Keep floor grit from the left wheel's bay out of a robot's electronics, and carry the wheel arm's spring and upper stop. Seen from below: x right, y forward, z from the robot's top toward the floor.

- The bay's walls, 1.6 thick there, end at z 38 round x −96.5 to −65.5, y −93.5 to −1, and x −117.5 to −94, y −67.5 to 4.5.
- Bosses, 5.8 across and bored for 2.9 mm tapping screws, end at z 38 at (−68, 6.5), (−80, −101), (−104, −75).
- The arm pivots on y −74, z 38: a 34.8 collar crosses the wall at x −65.5, an 8 mm trunnion that at x −96.5.
- Spring: 11 outside, 9.6 inside, at (−81, −22), 5.1 N.
- The raised arm must stop where its top, x −91 to −71, meets z 26.3 at y −18; 3 N.
- The wheel's top then reaches z 16, and the arm's gearcase z 13 at y −65.
- Shell ribs at z 9.9 can back you at (−81, −23) and (−81, −15).

100,000 a year.

A deep cap over the bay does all three jobs, and ABS from a two-plate mould suits it: every feature draws along z. Its 2 mm walls stand on the bay's walls at z 38. The roof's inner face is at z 12, which leaves 4 mm over the raised wheel and 1 mm over the raised gearcase, so the roof can't come lower. Its outside, at z 10, lies 0.1 mm from the shell's ribs, so they take the arm's push instead of the roof bending.

Half-round cut-outs, 35.2 and 8.3 across, close the pivot's bearings from above. A ring 8.8 across and 4 high centres the spring. Two ribs, 7.8 mm to each side of it, run down to z 26.3 and stop the arm evenly.

Three ears drop 1 mm over the bosses, which places the hood before its screws go in. Each ear has two gussets, since the spring always pushes the hood off its seat.

CAD program (CadQuery, mm):

```python
"""Left hood."""

import math
import cadquery as cq

SIDES = (-1, 1)
WALL = 2
RIB = 1.4
DRAFT = 0.6
COVE = WALL / 2
ROOT_R = WALL / 4
BOSS_D, EAR_D, EAR_T, EAR_SOCKET = 5.8, 8.8, 2, 1  # a lug's socket drops over the tip of its boss
CLEAR_D = 3.2
SEAM_Z = 38
PIVOT_Y, SWING = -74, 13  # the arm swings about its motor, 10 mm at the tyre
CASE_X = 71
CASE_W = 20
CASE_CORNER_R = 3.5
COLLAR_R = 17.4
TRUNNION_D = 8
CASE_SEAT_CORNER = (56, 4.5)
WHEEL_SPRING_Y = -22
WHEEL_SPRING_D = 11
ARM_WELL, WHEEL_WELL = (65.5, 96.5, -93.5, -1), (94, 117.5, -67.5, 4.5)
HOOD_Z, HOOD_EARS = 10, [(68, 6.5), (80, -101), (104, -75)]

ARM_X = CASE_X + CASE_W / 2
SWING_RAD = math.radians(SWING)
HOOD_STOP_Z = (
    SEAM_Z
    + CASE_SEAT_CORNER[1] * math.cos(SWING_RAD)
    - CASE_SEAT_CORNER[0] * math.sin(SWING_RAD)
    - CASE_CORNER_R
)


def well_outline(grow, inner_r):
    """The joined outline of both wells at the seam, its inner corners rounded."""
    ax0, ax1, ay0, ay1 = ARM_WELL[0] - grow, ARM_WELL[1] + grow, ARM_WELL[2] - grow, ARM_WELL[3] + grow
    wx0, wx1, wy0, wy1 = WHEEL_WELL[0] - grow, WHEEL_WELL[1] + grow, WHEEL_WELL[2] - grow, WHEEL_WELL[3] + grow
    ar, wr = 1.5 + grow, 4 + grow

    # the rear inner corner runs from the arm well into the round corner of the wheel well
    cx, cy = wx0 + wr, wy1 - wr
    fy = ay1 + inner_r
    fx = cx - math.sqrt((wr + inner_r) ** 2 - (fy - cy) ** 2)
    share = wr / (wr + inner_r)
    touch = (cx + (fx - cx) * share, cy + (fy - cy) * share)

    return (
        cq.Workplane("XY", origin=(0, 0, SEAM_Z))
        .moveTo(ax0, ay1 - ar)
        .lineTo(ax0, ay0 + ar)
        .tangentArcPoint((ax0 + ar, ay0), relative=False)
        .lineTo(ax1 - ar, ay0)
        .tangentArcPoint((ax1, ay0 + ar), relative=False)
        .lineTo(ax1, wy0 - inner_r)
        .tangentArcPoint((ax1 + inner_r, wy0), relative=False)
        .lineTo(wx1 - wr, wy0)
        .tangentArcPoint((wx1, wy0 + wr), relative=False)
        .lineTo(wx1, wy1 - wr)
        .tangentArcPoint((wx1 - wr, wy1), relative=False)
        .lineTo(cx, wy1)
        .tangentArcPoint(touch, relative=False)
        .tangentArcPoint((fx, ay1), relative=False)
        .lineTo(ax0 + ar, ay1)
        .tangentArcPoint((ax0, ay1 - ar), relative=False)
        .close()
    )


def right_hood():
    x0, x1, y0, y1 = ARM_WELL
    ceiling = HOOD_Z + WALL
    hood = (
        well_outline(WALL, COVE)
        .extrude(HOOD_Z - SEAM_Z, taper=DRAFT)
        .faces("<Z")
        .edges()
        .fillet(COVE + WALL)
    )

    for (x, y), to in zip(HOOD_EARS, (y1, y0, WHEEL_WELL[2])):
        end = to + math.copysign(1, to - y)
        length = abs(end - y)
        lug = (
            cq.Workplane("XY", origin=(x, (y + end) / 2, SEAM_Z - EAR_T))
            .rect(EAR_D, length)
            .extrude(EAR_T)
        )
        gussets = (
            cq.Workplane("XY", origin=(x, (y + end) / 2, SEAM_Z - EAR_T))
            .pushPoints([(s * 3.7, 0) for s in SIDES])
            .rect(RIB, length)
            .extrude(EAR_T - 9, taper=DRAFT)
        )
        hood = hood.union(lug).union(gussets)

    # Lugs that seat on chassis bosses whose tips lie at the seam
    hood = hood.union(
        cq.Workplane("XY", origin=(0, 0, SEAM_Z - EAR_T))
        .pushPoints(HOOD_EARS)
        .circle(EAR_D / 2)
        .extrude(EAR_T + EAR_SOCKET)
    )
    socket_r, lead_in = (BOSS_D + 0.3) / 2, 0.3
    socket = (
        cq.Workplane("XZ", origin=(0, 0, SEAM_Z))
        .polyline([
            (0, EAR_SOCKET),
            (socket_r + lead_in, EAR_SOCKET),
            (socket_r, EAR_SOCKET - lead_in),
            (socket_r, 0),
            (CLEAR_D / 2, 0),
            (CLEAR_D / 2, -EAR_T),
            (0, -EAR_T),
        ])
        .close()
        .revolve(360, (0, 0), (0, 1))
    )
    for x, y in HOOD_EARS:
        hood = hood.cut(socket.translate((x, y, 0)))

    hood = hood.cut(
        well_outline(0, WALL)
        .extrude(ceiling - SEAM_Z, taper=DRAFT)
        .faces("<Z")
        .edges()
        .fillet(COVE)
    )

    # Plain bearings of the wheel arm: its motor collar and its trunnion
    collar = cq.Workplane("YZ", origin=(x0 - 4, PIVOT_Y, SEAM_Z)).circle(COLLAR_R + 0.2).extrude(5)
    trunnion = cq.Workplane("YZ", origin=(x1 - 1, PIVOT_Y, SEAM_Z)).circle((TRUNNION_D + 0.3) / 2).extrude(3.6)
    hood = hood.cut(collar).cut(trunnion)

    # spring seat
    outer_r, inner_r, height = (WHEEL_SPRING_D - 2.2) / 2, (WHEEL_SPRING_D - 5) / 2, 4
    lean = height * math.tan(math.radians(DRAFT))
    hood = hood.union(
        cq.Workplane("XZ", origin=(ARM_X, WHEEL_SPRING_Y, ceiling))
        .polyline([(inner_r, 0), (outer_r, 0), (outer_r - lean, height), (inner_r + lean, height)])
        .close()
        .revolve(360, (0, 0), (0, 1))
    )

    for s in SIDES:  # the arm stops on these ribs under the robot's weight
        x, y = ARM_X + s * 7.8, WHEEL_SPRING_Y + 3
        rib = (
            cq.Workplane("XY", origin=(x, y, ceiling))
            .rect(WALL, 10)
            .extrude(HOOD_STOP_Z - ceiling, taper=DRAFT)
        )
        root = cq.selectors.BoxSelector(
            (x - WALL / 2 - 0.1, y - 5.1, ceiling - 0.1),
            (x + WALL / 2 + 0.1, y + 5.1, ceiling + 0.1),
            boundingbox=True,
        )
        hood = hood.union(rib).edges(root).fillet(ROOT_R)
    return hood


result = right_hood().mirror("YZ")
```
